Inside a grill hood, two rows of filters form a ridge. At each end of the ridge a gap remains beside the filters; close it so that no greasy air slips past, and guide the filters as they slide.

Datum: the hood's centre line, midway between the rows, heights from the lower edge. The ridge is flat to 44 either way at 172.5 up, then both sides fall at 35°. Filters are 25 thick, lie on that slope and end 406.4 from the centre line. The side wall's inner face is at 456. At the foot of each slope a rail offers a seat just below the slope plane, from 229 to 239 down the slope.

A lamp bar of 3.5 kg, shared with the opposite end, hangs under the ridge on M4 screws at 422, ±28. Cable clips need M4 studs at 424, 125 down each slope, clear of the filters.

Grease and steam are constant. 3,000 a year.

The gap is about 50 mm wide and follows the ridge, so the piece is a strip bent to the same roof shape. It is 304 sheet, 1.21 mm, laser cut and bent on a brake.

Its underside lies in the filters' slope plane. At the foot it laps the rail's seat by about 7 mm, where it is welded; its outer edge is welded to the side wall.

Along the inner edge of each slope a guide stands up 25 mm, as high as a filter is thick. Its face is 407.9 mm from the centre line, which leaves the filter 1.5 mm of play. The guides run from 36 to 219 mm down the slope and stop short of the seat.

Behind the guides the strip forms a sheltered shelf for the cable, with a 4 mm hole on each slope for a pressed-in stud. Two 5.4 mm holes on the ridge take clinch nuts, so the lamp bar can be unscrewed from below.

The part in FreeCAD (millimetres):

```python
"""Side ledge. Shuts the end of the bank, guides the filters and carries the lamp channel and a cable."""

from math import cos, radians, sin, tan

import FreeCAD as App
import Part
from FreeCAD import Vector

SIDES = (1, -1)
T, R = 1.21, 1.5
BEND = R + T
RELIEF = 1
M4 = 4
CLINCH_HOLE = 5.4
WIDTH = 914.4
INNER_X = WIDTH / 2 - T
TILT, RIDGE_Y, RIDGE_Z = 35, 44, 172.5  # so steep that a dry filter slides home by its weight
FILTER_TOP = 36
SEAT_TO = 239
GUIDE_TO = 219
FILTER_W = 405
FILTER_H = 25
FILTER_T = 0.91
FILTER_PLAY = 1
LEDGE_X = FILTER_W + FILTER_T + 2 * FILTER_PLAY
CHANNEL_SCREW_X, CHANNEL_SCREW_Y = 422, 28
LOOM_X, LOOM_STUD = 424, 125


def slope(down, up=0):
    """The (y, z) of a point that lies so far down the filters' slope, and so far above it."""
    a = radians(TILT)
    return RIDGE_Y + down * cos(a) + up * sin(a), RIDGE_Z - down * sin(a) + up * cos(a)


def mirrored(shape):
    """The mirror image of a shape across y = 0."""
    return shape.mirror(Vector(0, 0, 0), Vector(0, 1, 0))


def on_slopes(flat):
    """A shape drawn on z = 0, with y down the slope from the ridge, set on both slopes."""
    origin, x_axis = Vector(0, 0, 0), Vector(1, 0, 0)
    rear = flat.rotated(origin, x_axis, -TILT).translated(Vector(0, RIDGE_Y, RIDGE_Z))
    front = mirrored(flat).rotated(origin, x_axis, TILT).translated(Vector(0, -RIDGE_Y, RIDGE_Z))
    return rear.fuse(front)


def bent_strip(inner, inner_mid, outer, outer_mid):
    """The face between two lines of four points each, both with an arc from the second point to the third."""
    a, b, c, d = inner
    e, f, g, h = outer
    curves = [
        Part.LineSegment(a, b),
        Part.Arc(b, inner_mid, c),
        Part.LineSegment(c, d),
        Part.LineSegment(d, h),
        Part.LineSegment(h, g),
        Part.Arc(g, outer_mid, f),
        Part.LineSegment(f, e),
        Part.LineSegment(e, a),
    ]
    return Part.Face(Part.Wire([curve.toShape() for curve in curves]))


# The ridge and both slopes
setback = R * tan(radians(TILT / 2))  # from the corner to where the bend starts


def roof_line(up):
    """The points of the roof's section, so far above its underside, and the middle of the bend."""
    x = LEDGE_X + BEND
    points = [
        Vector(x, 0, RIDGE_Z + up),
        Vector(x, RIDGE_Y - setback, RIDGE_Z + up),
        Vector(x, *slope(setback, up)),
        Vector(x, *slope(SEAT_TO - BEND, up)),
    ]
    half = radians(TILT / 2)
    middle = Vector(x, RIDGE_Y - setback + (R + up) * sin(half), RIDGE_Z - R + (R + up) * cos(half))
    return points, middle


rear_roof = bent_strip(*roof_line(0), *roof_line(T)).extrude(Vector(INNER_X - LEDGE_X - BEND, 0, 0))
roof = rear_roof.fuse(mirrored(rear_roof))


# The flange that guides the filters
def guide_line(inset):
    """The points of the flange's section, so far in from its outside, and the middle of the bend."""
    points = [
        Vector(LEDGE_X + BEND + RELIEF, FILTER_TOP, inset),
        Vector(LEDGE_X + BEND, FILTER_TOP, inset),
        Vector(LEDGE_X + inset, FILTER_TOP, BEND),
        Vector(LEDGE_X + inset, FILTER_TOP, FILTER_H),
    ]
    reach = (BEND - inset) * cos(radians(45))
    middle = Vector(LEDGE_X + BEND - reach, FILTER_TOP, BEND - reach)
    return points, middle


guide = bent_strip(*guide_line(0), *guide_line(T)).extrude(Vector(0, GUIDE_TO - FILTER_TOP, 0))

channel_holes = [
    Part.makeCylinder(CLINCH_HOLE / 2, 6 * T, Vector(CHANNEL_SCREW_X, s * CHANNEL_SCREW_Y, RIDGE_Z - 3 * T))
    for s in SIDES
]
loom_hole = Part.makeCylinder(M4 / 2, 6 * T, Vector(LOOM_X, LOOM_STUD, -3 * T))

result = roof.fuse(on_slopes(guide)).cut(channel_holes).cut(on_slopes(loom_hole)).removeSplitter()
Part.show(result)
```
